- First reduction in a toy's gearbox: takes a worm's motion and passes it to a larger gear, which sits higher up on a pin of its own.
- Datum: the worm's axis level, on the wheel's own axis; z runs up the pin.
- Worm: single start, right-handed, module 0.5, 5 mm pitch diameter, axis 8.5 mm away, 9,000 rpm. Reduction 24:1.
- Driven gear: 30 teeth, module 0.5, profile shift -0.3, axis 10 mm away, teeth from z = 7.9 to 10. Reduction 3:1.
- Fixed steel pin, 2 mm. Thrust faces at z = -1.4 and 9.65.
- Torque: up to 7 mN m running; 28 mN m for half a second if the train jams.
- Greased once, for life. No unscrewing cores.
- Quantity: 100,000 a year.

Both ratios and centre distances fix the teeth: 24 for the worm and 10 for the driven gear, on one moulding, so no joint has to carry torque. Acetal runs well on a greased steel pin and keeps its size.

The 24 teeth are 2.5 mm wide and lie at the worm's lead angle of 5.7°, so they follow the worm's thread. The pinion has a shift of +0.3, which thickens its roots and reduces undercut. It meets the driven gear over 1.6 mm. In a jam its tooth takes 28 / 2.5 = 11 N, and 11 / (1.6 x 0.5 x 0.3) is about 45 MPa, which acetal stands briefly.

A 6.6 mm waist joins the two. The bore is 2.12 mm at the wheel and opens slightly upward for draft. In the mould a sleeve forms the straight pinion and draws back first; then the slanted teeth can turn out of their steel as the part is pushed off.

CAD program (CadQuery, mm):

```python
"""Worm wheel."""

import math
import cadquery as cq

DRAFT = 1
MODULE, BACKLASH, SHIFT = 0.5, 0.1, 0.3
WHEEL_TEETH = 24
PINION_TEETH = 10
PUMP_TEETH = 30
TAKE_OFF_TEETH = 28
WORM_R = 2.5
WHEEL_W = 2.5
WHEEL_WAIST = 5
MOTOR_Y = -14
SHAFT_D = 2
PUMP_X = -MODULE * (PUMP_TEETH + TAKE_OFF_TEETH) / 2
WHEEL_Y = MOTOR_Y + WORM_R + MODULE * WHEEL_TEETH / 2
WHEEL_X = PUMP_X - math.sqrt((MODULE * (PINION_TEETH + PUMP_TEETH) / 2) ** 2 - WHEEL_Y ** 2)
CEILING = 10.3
GEAR_Z = (7.9, 10)
GEAR_TOP = 9.5
RUN = 0.12


def polar(radius, degrees):
    return radius * math.cos(math.radians(degrees)), radius * math.sin(math.radians(degrees))


def slope(degrees):
    return math.tan(math.radians(degrees))


def gear_outline(z, teeth, shift=0, turn=0, round_root=False):
    """Involute teeth of 20 degrees at the height z, the first at the angle turn."""
    pitch, angle = MODULE * teeth / 2, math.radians(20)
    base, root, tip = pitch * math.cos(angle), pitch + MODULE * (shift - 1.25), pitch + MODULE * (shift + 1 - 0.3 * (shift > 0))
    involute = lambda a: math.tan(a) - a
    half = lambda r: math.degrees((math.pi * MODULE / 2 + 2 * shift * MODULE * math.tan(angle) - BACKLASH) / (2 * pitch) + involute(angle) - involute(math.acos(min(base / r, 1))))
    start = max(base, root)
    middle_r = (start + tip) / 2
    radial = start > root and not round_root
    foot = start if round_root else root
    outline = cq.Workplane("XY", origin=(0, 0, z)).moveTo(*polar(foot, turn - half(start)))
    for k in range(teeth):
        middle, after = turn + 360 * k / teeth, turn + 360 * (k + 1) / teeth
        if radial:
            outline = outline.lineTo(*polar(start, middle - half(start)))
        outline = (
            outline
            .threePointArc(polar(middle_r, middle - half(middle_r)), polar(tip, middle - half(tip)))
            .lineTo(*polar(tip, middle + half(tip)))
            .threePointArc(polar(middle_r, middle + half(middle_r)), polar(start, middle + half(start)))
        )
        if radial:
            outline = outline.lineTo(*polar(root, middle + half(start)))
        end = polar(foot, after - half(start))
        if round_root:
            outline = outline.threePointArc(polar(root, (middle + after) / 2), end)
        else:
            outline = outline.lineTo(*end)
    return outline.close()


line = math.degrees(math.atan2(-WHEEL_Y, PUMP_X - WHEEL_X))  # toward the driven gear, which is drawn with a tooth on +x
phase = line + (line + 180) % (360 / PUMP_TEETH) * PUMP_TEETH / PINION_TEETH + 180 / PINION_TEETH
twist = math.degrees(WHEEL_W / (WORM_R * WHEEL_TEETH))  # the teeth lie at the worm's lead angle, right-handed

wheel = gear_outline(-WHEEL_W / 2, WHEEL_TEETH, 0, -90 - twist / 2, True).twistExtrude(WHEEL_W, twist)
post = (
    cq.Workplane("XY", origin=(0, 0, WHEEL_W / 2))
    .circle(6.6 / 2)
    .extrude(GEAR_Z[0] - 1 - WHEEL_W / 2, taper=DRAFT)
)
pinion = gear_outline(GEAR_Z[0] - 1, PINION_TEETH, SHIFT, phase).extrude(GEAR_TOP - GEAR_Z[0] + 1)

bore_r = (SHAFT_D + RUN) / 2
bore = (
    cq.Workplane("XZ")
    .polyline([
        (0, -WHEEL_W / 2),
        (SHAFT_D / 2 + 0.3, -WHEEL_W / 2),
        (bore_r, -WHEEL_W / 2 + 0.3),
        (bore_r, WHEEL_WAIST),
        (bore_r + (CEILING - WHEEL_WAIST) * slope(0.55), CEILING),
        (0, CEILING),
    ])
    .close()
    .revolve(360, (0, 0, 0), (0, 1, 0))
)

result = wheel.union(post).union(pinion).cut(bore)
```
